The outer of two cassette seats on a dispenser's lifting arm, this part carries a block with eight tips at 9 mm pitch. Measure from the front lower edge of the arm's left face. The row of tips runs 32 mm to the left, with its middle 45.3 mm to the rear. Its block needs a 13 x 67 mm pocket with the floor 4 mm up, and an M4 ball plunger of up to 9 N at each end, 4.7 mm above the floor. On the right stands an inner bracket whose left side is 22 mm from the arm and whose front lies 3 mm behind the arm's front end. It offers M3 threads 8 and 87 mm to the rear, 4 mm up. The arm's front end is 8 mm wide and has M3 threads on its centre line, 5 and 17 mm up. Users press blocks in with one hand. Reagents may drip on it, and 400 are needed annually.

Hung only on the inner bracket, this seat would load that bracket's screws with every press of the user's hand. I therefore tie it to the arm as well, in one piece milled from 6061-T6 and anodised.

- **Seat:** the 13 x 67 mm pocket has a 7 x 66 mm slot for the tips and a guide post at each end. M4 threads through the end walls take the plungers.
- **Front tie:** a strap 5.8 mm thick runs round the inner bracket and thins to 3.5 mm at the arm's front end, where two M3 screws hold it. It clears the bracket's front by 0.7 mm.
- **Side screws:** two M3 screws pass across the whole body into the inner bracket. Their heads sit in shallow counterbores, and they run 1 mm below the plungers' threads.
- **Finger rest:** a pad 18 mm long stands out on the left, on a rib 56 mm long. The user can hold it while pressing a block in.

The body is milled from above and below, and the side screws are counterbored last. The strap's two inner corners are drawn sharp, but milling rounds them. They need a 3 mm cutter: its 1.5 mm radius stays clear of the arm, which begins 1.6 mm from the one corner, and of the inner bracket in the other, whose edge is itself rounded to 1 mm.

The part in build123d (millimetres):

```python
"""Second tip bracket. The brief measures from x = 210, y = 9, z = 112; x runs to the right, y to the rear and z up."""

from build123d import *

LABWARE_AT = (355.5, 58.75)
WELL_PITCH = 4.5  # ANSI/SLAS 4, 384 wells
ARM_X, ARM_Y, ARM_Z = (210, 218), 9, (112, 134)
TIP_X = (199, 178)  # the two cassettes' rows of eight tips at 9 mm pitch
TIP_Y = LABWARE_AT[1] - WELL_PITCH  # the middle of every row of tips
TIP_SEAT, TIP_SEAT_Z, TIP_CATCH_Z = (13, 67), 116, 120.7  # the pocket of a cassette's tip block
CLEAR = {2: 2.4, 2.5: 2.9, 3: 3.4, 4: 4.5, 5: 5.5}
CAP_HEAD = {2: (3.8, 1.5), 2.5: (4.5, 2), 3: (5.5, 2.5), 4: (7, 3), 5: (8.5, 4)}  # head and key
CUT = Mode.SUBTRACT
WAYS = {"+X": (1, 0, 0), "-X": (-1, 0, 0), "+Y": (0, 1, 0), "-Y": (0, -1, 0), "+Z": (0, 0, 1), "-Z": (0, 0, -1)}
HOME = Location()


def seats(way, *points):
    """Places whose z points the given way: out of the work, for a screw."""
    return [Plane(p, x_dir=(0, 1, 0) if way[1] == "X" else (1, 0, 0), z_dir=WAYS[way]).location for p in points]


def rect(u, v, r=0):
    return [(u[0], v[0], r), (u[1], v[0], r), (u[1], v[1], r), (u[0], v[1], r)]


def about(middle, size):
    return middle - size / 2, middle + size / 2


def outline(corners, plane=Plane.XY):
    """A polygon; a third number rounds its corner."""
    area = sum(a[0] * b[1] - b[0] * a[1] for a, b in zip(corners, corners[1:] + corners[:1]))
    corners = corners if area > 0 else corners[::-1]
    with BuildSketch(plane) as sketch:
        Polygon(*[c[:2] for c in corners], align=None)
        for c in corners:
            if c[2:] and c[2]:
                fillet(sketch.vertices().sort_by_distance((c[0], c[1], 0))[0], c[2])
    return sketch.sketch


def prism(axis, corners, span, mode=Mode.ADD, taper=0):
    """An outline drawn square to the axis, as (y, z), (x, z) or (x, y), and extruded from span[0] to span[1]."""
    plane = {"X": Plane.YZ.offset(span[0]), "Y": Plane.XZ.offset(-span[0]), "Z": Plane.XY.offset(span[0])}[axis]
    way = ("+" if span[1] > span[0] else "-") + axis
    if taper:
        face = outline(corners, plane).face()
        face = face if face.normal_at().dot(Vector(WAYS[way])) > 0 else -face
        return extrude(face, abs(span[1] - span[0]), taper=taper, mode=mode)
    return extrude(outline(corners, plane), abs(span[1] - span[0]), dir=WAYS[way], mode=mode)


def block(x, y, z, mode=Mode.ADD):
    with Locations((sum(x) / 2, sum(y) / 2, sum(z) / 2)):
        Box(x[1] - x[0], y[1] - y[0], z[1] - z[0], mode=mode)


def turned(profile, places=(HOME,), mode=Mode.ADD):
    """A profile of (radius, z) revolved about each place's z."""
    with BuildPart() as shape:
        revolve(outline(profile, Plane.XZ), Axis.Z)
    add([shape.part.solid().moved(p) for p in places], mode=mode)


def bore(places, d, start, end):
    turned(rect((0, d / 2), (-end, -start)), places, CUT)


def counterbored(places, m, depth, end):
    """The place is the floor of the counterbore."""
    bore(places, CAP_HEAD[m][0] + 0.5 + (m > 3) * 0.5, -depth, 0)
    bore(places, CLEAR[m], 0, end)


WRAP_SCREWS = seats("-Y", *[(sum(ARM_X) / 2, 5.5, z) for z in (117, 129)])
SIDE_SCREWS = seats("-X", *[(TIP_X[1] - 9, y, 116) for y in (17, 96)])
TIP_CATCHES = [seats("+Y", (x, TIP_Y - TIP_SEAT[1] / 2, TIP_CATCH_Z)) + seats("-Y", (x, TIP_Y + TIP_SEAT[1] / 2, TIP_CATCH_Z)) for x in TIP_X]


def tip_seat(x):
    """The seat of a cassette's tip block: a pocket with a slot for eight tips, between two guide posts. A ball plunger at each end snaps into the block."""
    low = ARM_Z[0] - 2
    prism("Z", rect(about(x, 21.9 if x == TIP_X[0] else 20), (12, 99.5), 1), (low, 124))
    prism("Z", rect(about(x - 3, 12), (93, 99.5), 1), (124, 146))
    prism("Z", rect(about(x - 3, 12), (13.5, 20.5), 1), (124, 137))
    block(about(x - 3, 13), (18, 21.5), (128, 137), CUT)
    prism("Z", rect(about(x, TIP_SEAT[0]), about(TIP_Y, TIP_SEAT[1]), 3.2), (TIP_SEAT_Z, 130), CUT)
    prism("Z", rect(about(x, 7), about(TIP_Y, 66), 3.2), (low, TIP_SEAT_Z), CUT)
    bore(TIP_CATCHES[TIP_X.index(x)], 4, -1, 13)


x, low = TIP_X[1], ARM_Z[0] - 2
with BuildPart() as bracket:
    tip_seat(x)
    prism("Z", [(184, 5.5, 1), (ARM_X[1] - 0.2, 5.5), (ARM_X[1] - 0.2, ARM_Y), (ARM_X[0] - 1.6, ARM_Y), (ARM_X[0] - 1.6, 11.3), (x + 10, 11.3), (x + 10, 15), (184, 15)], (low, 132.5))
    prism("Z", rect((x - 11.5, x - 6.5), (32, 88), 1), (low, 130))
    prism("Z", rect((x - 15, x - 9), (38, 56), 1.5), (low + 8, 130))  # finger rest
    bore(WRAP_SCREWS, CLEAR[3], 0, 4)
    counterbored(SIDE_SCREWS, 3, 1.5, 20)

result = bracket.part
```
